- Inside a hinged arm, this part carries a needle manifold and rests the arm on its lift pin.
- Datum: the manifold's top plane, 49 mm above the hinge axis. Positions are (right of the arm's middle, forward of the hinge), seen from the hinge.
- Arm: four bosses above, at (±48, 63.5 and 107.5).
- Manifold: 96 mm wide, 175.5 to 200.5 forward; screws at (±39, 181.5), 3 mm pins at (-29, 181.5) and (29, 185.5). Users take it off from below.
- Lift pin: 8 mm, lying crosswise at 123.5 forward, top 24 mm below the datum. It comes from the left and ends at -45; a light barrier needs it from -52.5 on.
- Also carried: sensor board (-37, 123.5), (-48, 160.5); bubble sensor (-28 and -8, 151.5); guard (±48, 48.5), (48, 131.5).
- Load: a 100 N hand above the needles, 193.5 forward, puts 157 N on the pin.
- Splashes, ethanol. 1,000 a year.

Needle height depends on everything between the lift pin and the manifold. One sheet part does both jobs, so only one bend lies between them.

It is 2 mm stainless sheet, laser-cut to 108 x 158 mm. A tab 24 mm wide is bent down on the left and stands on the pin with its lower edge. It lies 56 to 58 mm from the middle, 3.5 mm clear of the light barrier. At the bend the pin's 157 N has a lever of only 3 mm: 157 x 3 / (24 x 2² / 6) = 29 MPa. The sheet between the pin and the nearest boss, 18 mm away, is loaded harder and is to be tested. The tab grows out of a straight edge, so the bend needs no relief cuts.

One manifold pin enters a round 3.2 mm hole, the other a slot of 4.2 x 3.2 mm. The slot takes up errors in the pins' spacing while both still fix the direction.

Seven clinched nuts and standoffs hold manifold, board and guard. All three are screwed on from below, with no loose nuts.

The part in FreeCAD (millimetres):

```python
"""Head plate, in the machine's coordinates: x to the right, y forward, z up.

The arm's middle lies at x = 200, the hinge axis at y = 14.5, and the manifold's top plane at z = 141.
"""

import FreeCAD as App
import Part
from FreeCAD import Vector

M3 = 3.4
CLINCH = {3: 4.2, 4: 5.4}  # holes for self-clinching nuts and standoffs
THICK = 2
ARM_X = 200
HEAD_Z = 141
HEAD_SCREWS = [(x, y) for x in (ARM_X - 48, ARM_X + 48) for y in (78, 122)]
GUARD_SCREWS, BUBBLE = [(ARM_X - 48, 63), (ARM_X + 48, 63), (ARM_X + 48, 146)], (ARM_X - 18, 166)
ARM_BOARD_HOLES = [(163, 138), (152, 175)]
NEEDLE_Y = 208
MANIFOLD_SCREWS, MANIFOLD_PINS = [(-39, -12), (39, -12)], [(-29, -12), (29, -8)]  # the pins fit one way round only
LIFT_Y = 138
LIFT_Z = 113
LIFT_D = 8
EYE_HOLES = (-10, 10)


def holes(d, points):
    return [Part.makeCylinder(d / 2, THICK, Vector(x, y, HEAD_Z)) for x, y in points]


def about(middle, size):
    return middle - size / 2, middle + size / 2


def on_manifold(points):
    return [(ARM_X + x, NEEDLE_Y + y) for x, y in points]


def slot(middle, length, width):
    x, y = middle
    r = width / 2
    s = length / 2 - r
    z = HEAD_Z
    outline = Part.Wire([
        Part.LineSegment(Vector(x - s, y - r, z), Vector(x + s, y - r, z)).toShape(),
        Part.Arc(Vector(x + s, y - r, z), Vector(x + s + r, y, z), Vector(x + s, y + r, z)).toShape(),
        Part.LineSegment(Vector(x + s, y + r, z), Vector(x - s, y + r, z)).toShape(),
        Part.Arc(Vector(x - s, y + r, z), Vector(x - s - r, y, z), Vector(x - s, y - r, z)).toShape(),
    ])
    return Part.Face(outline).extrude(Vector(0, 0, THICK))


t, (x0, x1), (a, b), foot = THICK, about(ARM_X, 108), about(LIFT_Y + 2, 24), LIFT_Z + LIFT_D / 2

sheet = Part.makeBox(x1 - x0, NEEDLE_Y + 7 - 57, t, Vector(x0, 57, HEAD_Z))
sheet = sheet.makeFillet(3, [e for e in sheet.Edges if e.BoundBox.ZLength > t / 2])

# A bend of inside radius t
edge = Part.Face(Part.makePolygon([
    Vector(x0, a, HEAD_Z),
    Vector(x0, b, HEAD_Z),
    Vector(x0, b, HEAD_Z + t),
    Vector(x0, a, HEAD_Z + t),
    Vector(x0, a, HEAD_Z),
]))
bend = edge.revolve(Vector(x0, a, HEAD_Z - t), Vector(0, -1, 0), 90)

flange = Part.makeBox(t, b - a, HEAD_Z - t - foot, Vector(x0 - 2 * t, a, foot))  # rests on the lift pin
flange = flange.makeFillet(
    2, [e for e in flange.Edges if e.BoundBox.XLength > t / 2 and e.CenterOfMass.z < foot + 0.1]
)

plate = sheet.multiFuse([bend, flange]).removeSplitter()

first, second = on_manifold(MANIFOLD_PINS)
cuts = holes(M3, HEAD_SCREWS + [(BUBBLE[0] + x, BUBBLE[1]) for x in EYE_HOLES])
cuts += holes(CLINCH[3], GUARD_SCREWS + ARM_BOARD_HOLES + on_manifold(MANIFOLD_SCREWS))
cuts += holes(3.2, [first])
cuts.append(slot(second, 4.2, 3.2))

result = plate.cut(cuts)
Part.show(result)
```
